Hold the swivelling front caster of a robotic mower. Datum: the swivel axis at ground level; x runs backward, all in mm. The caster's 7.7 stem turns in two bushes, 8 inside, 10 outside and 10 long, with 15 flanges 1 thick. The stem's collar meets the lower flange at height 80. Its clip is at 130 and must find the upper flange at 120, so that the caster drops 10 when the nose is lifted. The tub's flat underside is at 108, with screw bosses at (25.5, ±16) and (52.5, ±21). Above it, the tub's wall stands 9.1 behind the axis. The fork's top turns at 77. Loads at the wheel's axle, 32 high and trailing the swivel axis by 18: 55 N upward, or 55 N sideways from any direction. Wet grass and grit; 30,000 a year.

Sideways load governs. With 55 N at the axle, the lower bush pushes on the post with about 160 N, 19 mm below the plate. That is 3.0 N·m, or 9 MPa at the post's root. Glass-filled nylon carries this with a wide margin and takes knocks well. The little it swells matters less here, as the stem has about 0.3 mm of play.

The post runs from 81 to 119 mm, which puts the bush flanges at 80 and 120. The long spacing keeps the bush forces low. Its outside is about 16 mm across and passes the tub's wall with 1 mm to spare.

A 3 mm plate spreads back to the four screws. Two ribs, 2.2 mm thick, tie it to the post; they are deepest there and slope up toward the rear, above the turning fork. Two mould pins meet in the post, and the bore is then reamed to 10 mm so that both bushes line up.

The part in CadQuery (millimetres):

```python
"""Caster bracket. The origin is on the swivel axis, on the ground."""

from math import acos, atan2, cos, hypot, radians, sin, tan
import cadquery as cq

CLEAR = 4
DRAFT = 0.7
TUB_NOSE_FLOOR = 108
EAR_T = 3
CASTER_X = -256.5
BUSH_SIZE, POST_SPAN, BRACKET_SCREWS = (10, 10, 15, 1), (81, 119), [(-231, 16), (-204, 21)]  # bush: outside, length, flange, its thickness


def flipped(point):
    return (point[0], -point[1], *point[2:])


def pairs(points):
    """Each point and its twin on the other side."""
    return [q for p in points for q in (flipped(p), tuple(p))]


def tangent(a, b):
    """The ends of the line that touches two (x, y, r) discs on its left."""
    dx, dy = b[0] - a[0], b[1] - a[1]
    angle = atan2(dy, dx) - acos((a[2] - b[2]) / hypot(dx, dy))
    return [(x + r * cos(angle), y + r * sin(angle)) for x, y, r in (a, b)]


def revolved(profile):
    """A round body about the swivel axis, from its (r, z) corners."""
    return (
        cq.Workplane("XZ")
        .polyline([(0, profile[0][1]), *profile, (0, profile[-1][1])])
        .close()
        .revolve(360, (0, 0, 0), (0, 1, 0))
    )


(low, high), seat, under = POST_SPAN, BUSH_SIZE[0] / 2, TUB_NOSE_FLOOR - EAR_T
screws = [(x - CASTER_X, y) for x, y in pairs(BRACKET_SCREWS)]

# The rib narrows downwards by the draft, and its underside slopes up to the ear's end
lean = 23 * tan(radians(DRAFT))
rib = (
    cq.Workplane("XY", origin=(31, 5, under - 23))
    .rect(54 - 2 * lean, 2.2 - 2 * lean)
    .workplane(offset=23)
    .rect(54, 2.2)
    .loft(ruled=True)
)
slope = (
    cq.Workplane("XZ")
    .polyline([(-2, under - 25), (68, under - 25), (68, under + 3)])
    .close()
    .extrude(10, both=True)
)
rib = rib.cut(slope)

# The ear is a taut outline around the post and the screws
discs = [(0, 0, 10)] + [(*screws[i], 8) for i in (0, 2, 3, 1)]
sides = [tangent(a, b) for a, b in zip(discs, discs[1:] + discs[:1])]
outline = cq.Workplane("XY", origin=(0, 0, under)).moveTo(*sides[0][0]).lineTo(*sides[0][1])
for start, end in sides[1:]:
    outline = outline.tangentArcPoint(start, relative=False).lineTo(*end)
ear = (
    outline.tangentArcPoint(sides[0][0], relative=False)
    .close()
    .extrude(EAR_T)
    .faces(">Z")
    .workplane(origin=(0, 0, TUB_NOSE_FLOOR))
    .pushPoints(screws)
    .hole(CLEAR)
)

result = (
    ear.union(revolved([(7.7, low), (8.1, under), (8.1, TUB_NOSE_FLOOR), (7.9, high)]))
    .union(rib)
    .union(rib.mirror("XZ"))
    .cut(revolved([(seat + 0.4, low), (seat, low + 0.4), (seat, high - 0.4), (seat + 0.4, high)]))
)
```
